The right front corner of the robot's base has a window. Fill it with a dark, ribbed panel that hides two sensors and lets them work. Origin: on the floor, midway between the drive wheels; x forward, y left, z up.

The window is 51 wide and 74 high, centred at y -127, z 272. Its corner radii are 24 below outside, 10 below inside and 4 above. It sits in a cover 3 mm thick that curves and leans back; the outer face is near x 235 at the middle. Your part is fixed behind it.

An ultrasonic sensor, 16 mm across and 18 long, looks forward with its face at x 225, y -127, z 262. A drop sensor, 14 wide, 7 high and 12 deep, has its face at x 214, y -127, z 291; its beam leaves 35 degrees down and 14 outward.

Loads: a fingertip. Quantity: 1,000 a year.

Two sensor seats, fine ribs and a curved face in one piece call for injection moulding. Black ABS needs no paint.

The 3 mm panel follows the inside of the cover with 0.2 mm for glue, and laps the window by about 3 mm all round. Grooves 2.5 mm high and 1.5 mm deep, 6.5 mm apart, give the ribbed look.

The ultrasonic sensor sits in a sleeve that narrows from 16.6 to about 16.2 mm. Full ribs would block its sound, so only two blades of 1.2 mm cross the opening. They cover 2 x 1.2 x 14.6 = 35 of 201 mm² and leave 83 % open.

The drop sensor slides into a pocket of 14.6 by 7.6 mm. Its beam falls on its way to the panel, so the 12 by 12 mm window lies mostly below the sensor, from z 280 to 292.

The model, in FreeCAD:

```python
"""Right insert."""

import math

import FreeCAD as App
import Part
from FreeCAD import Vector

WALL = 3
BOND = 0.2
DRAFT = 1
SHUT_OFF = 3
RIB = 2
FAR = 1200
SIDE_X = -75
REAR_R = 900
FRONT_R = 460
REAR_CORNER = 42
DECK_Z = 318
BASE_HALF = 184
BASE_ROWS = [(-20, -256, 212, 105, 3000), (40, -252, 226, 105, 3000), (100, -242, 240, 105, 3000), (160, -218, 254, 103, 3000), (220, -200, 265, 75, 2900), (270, -194, 253, 38, 1800),
             (330, -193, 222, 30, 1500), (390, -193, 188, 30, 1500)]  # z, rear, front, front corner, crown of the side
INSERT_Y, INSERT_Z, INSERT_SIZE, INSERT_R, INSERT_LAP, INSERT_BACK = 127, 272, (51, 74), (24, 10, 4), 3, 189  # radii: below outside, below inside, above
RIB_PITCH, RIBS, RIB_W, GROOVE, BLADE = 6.5, 10, 38, (2.5, 1.5), 1.2
LOOKOUT, LOOKOUT_AT, LOOKOUT_WINDOW = (14, 7, 12), (214, INSERT_Y, 291), (12, 12)  # its beam leaves 35 degrees down and 14 out
SONAR_D = 16
FORE = Vector(1, 0, 0)


def tan(degrees):
    return math.tan(math.radians(degrees))


def about(middle, size):
    return middle - size / 2, middle + size / 2


CHEEK_SONAR = (221, INSERT_Y, INSERT_Z - 1.5 * RIB_PITCH)


def pad(x, y, z, draft=DRAFT):
    """A block with draft. It narrows along x, from the first of its two sizes to the second."""
    (start, end), (y0, y1), (z0, z1) = x, y, z

    def outline(at, less):
        a, b, c, d = y0 + less, y1 - less, z0 + less, z1 - less
        return Part.makePolygon([Vector(at, a, c), Vector(at, b, c), Vector(at, b, d), Vector(at, a, d), Vector(at, a, c)])

    return Part.makeLoft([outline(start, 0), outline(end, abs(end - start) * tan(draft))], True, True)


def stump(d, tip, way, length, draft=DRAFT):
    """A boss with draft: d across at its tip, and wider along way."""
    return Part.makeCone(d / 2, d / 2 + length * tan(draft), length, tip, way)


def plan(z, rear, front, half, corner, wall, crown):
    """Level outline: crowned front, sides and back, with round corners."""
    def meet(a, ra, b, rb, way):
        d, u = (b - a).Length, (b - a).normalize()
        along = (ra * ra - rb * rb + d * d) / (2 * d)
        return a + u * along + Vector(-u.y, u.x, 0) * (way * math.sqrt(ra * ra - along * along))

    def arc(centre, p, q):
        return p, centre + ((p + q) * 0.5 - centre).normalize() * (p - centre).Length, q

    side, nose, tail = Vector(SIDE_X, half - crown, 0), Vector(front - FRONT_R, 0, 0), Vector(rear + REAR_R, 0, 0)
    a, b = meet(side, crown - corner, nose, FRONT_R - corner, -1), meet(side, crown - REAR_CORNER, tail, REAR_R - REAR_CORNER, 1)
    p = [c + (c - big).normalize() * (r - wall) for c, big, r in ((a, nose, corner), (a, side, corner), (b, side, REAR_CORNER), (b, tail, REAR_CORNER))]
    left = [arc(a, p[0], p[1]), arc(side, p[1], p[2]), arc(b, p[2], p[3])]
    right = [[Vector(v.x, -v.y, 0) for v in points[::-1]] for points in left[::-1]]
    arcs = [arc(nose, right[-1][-1], p[0]), *left, arc(tail, p[3], right[0][0]), *right]
    return Part.Wire([Part.Arc(*(v + Vector(0, 0, z) for v in points)).toShape() for points in arcs])


def base(wall=0.0):
    sections = []
    for k, (z, rear, front, corner, crown) in enumerate(BASE_ROWS):
        a, b = BASE_ROWS[max(k - 1, 0)], BASE_ROWS[min(k + 1, len(BASE_ROWS) - 1)]
        rear_more, front_more = (wall * (math.hypot(1, (b[i] - a[i]) / (b[0] - a[0])) - 1) for i in (1, 2))  # a leaning wall is wider when cut level
        sections.append(plan(z, rear + rear_more, front - front_more, BASE_HALF, corner, wall, crown))
    return Part.makeLoft(sections, True, False, False, 8)


def insert_outline(more=0.0, x=0.0):
    (y0, y1), (z0, z1) = about(-INSERT_Y, INSERT_SIZE[0] + 2 * more), about(INSERT_Z, INSERT_SIZE[1] + 2 * more)
    outside, inside, above = (radius + more for radius in INSERT_R)
    centres = [(y0 + outside, z0 + outside, outside), (y1 - inside, z0 + inside, inside), (y1 - above, z1 - above, above), (y0 + above, z1 - above, above)]
    corners = []
    for k, (y, z, r) in enumerate(centres):
        angles = [math.radians(180 + 90 * k + turn) for turn in (0, 45, 90)]
        corners.append([Vector(x, y + r * math.cos(t), z + r * math.sin(t)) for t in angles])
    edges = []
    for k, points in enumerate(corners):
        edges.append(Part.Arc(*points).toShape())
        edges.append(Part.LineSegment(points[2], corners[(k + 1) % 4][0]).toShape())
    return Part.Wire(edges)


def behind_insert():
    block = Part.makeBox(FAR, 2 * FAR, 2 * FAR, Vector(-FAR, -FAR, -FAR))
    block.rotate(Vector(0, 0, 0), Vector(0, 1, 0), -22)
    block.translate(Vector(INSERT_BACK, 0, DECK_Z))
    return block


def lookout_window():
    (x, y, z), (wide, high) = LOOKOUT_AT, LOOKOUT_WINDOW
    return pad((x, x + 30), about(-y, wide), (z + 1 - high, z + 1), draft=-SHUT_OFF)


def slot(x, y, z, width, height, length):
    """A slot that is level along y, drawn out along x."""
    r = height / 2
    y0, y1 = y - width / 2 + r, y + width / 2 - r
    outline = Part.Wire([
        Part.LineSegment(Vector(x, y0, z - r), Vector(x, y1, z - r)).toShape(),
        Part.Arc(Vector(x, y1, z - r), Vector(x, y1 + r, z), Vector(x, y1, z + r)).toShape(),
        Part.LineSegment(Vector(x, y1, z + r), Vector(x, y0, z + r)).toShape(),
        Part.Arc(Vector(x, y0, z + r), Vector(x, y0 - r, z), Vector(x, y0, z - r)).toShape(),
    ])
    return Part.Face(outline).extrude(Vector(length, 0, 0))


def make_insert_right():
    """Ribbed corner insert, sunk behind its window. Two ribs cross the ultrasonic sensor's horn as thin blades, which leave it 83 % open. Above it a drop sensor looks down. The sensors are glued in."""
    (x, y, z), (lx, ly, lz), face = CHEEK_SONAR, LOOKOUT_AT, WALL + BOND
    more = INSERT_LAP + 0.7
    plug = Part.makeLoft([insert_outline(more, 180), insert_outline(more - 80 * tan(DRAFT), 260)], True, True)
    body = plug.common(base(face)).cut(base(face + WALL))
    body = body.cut(behind_insert())

    seat = base(face + 2)
    tip = Vector(x - 12, -y, z)
    boss = stump(SONAR_D + 2 * RIB, tip, FORE, 50).common(seat)
    holder = pad((lx + 30, lx - LOOKOUT[2]), about(-ly, LOOKOUT[0] + 2 * RIB + 2), about(lz, LOOKOUT[1] + 2 * RIB + 2)).common(seat)
    body = body.fuse([boss, holder]).removeSplitter()

    body = body.cut(pad((lx - LOOKOUT[2], lx), about(-ly, LOOKOUT[0] + 3 * BOND), about(lz, LOOKOUT[1] + 3 * BOND), draft=0.6))
    body = body.cut(lookout_window())

    # the horn, less the two blades that cross its mouth
    horn = Part.makeCone(SONAR_D / 2 + 0.3, SONAR_D / 2 - 0.2, 50, tip, FORE)
    wide = SONAR_D + 2 * RIB
    blades = Part.makeCompound([Part.makeBox(60, wide, BLADE, Vector(x - 12, -y - wide / 2, z + k * RIB_PITCH - BLADE / 2)) for k in (-0.5, 0.5)])
    body = body.cut(horn.cut(blades.cut(base(face + WALL - 0.4))))

    grooves = []
    for k in range(RIBS):
        short = 4 * max(3 - k, 0) ** 2 / 3  # the lowest grooves follow the round corner
        grooves.append(slot(FAR / 4 - 120, short / 2 - INSERT_Y + 1, INSERT_Z + (k - (RIBS - 1) / 2) * RIB_PITCH, RIB_W - short, GROOVE[0], 120))
    return body.cut(Part.makeCompound(grooves).cut(base(face + GROOVE[1])))


result = make_insert_right()
Part.show(result)
```
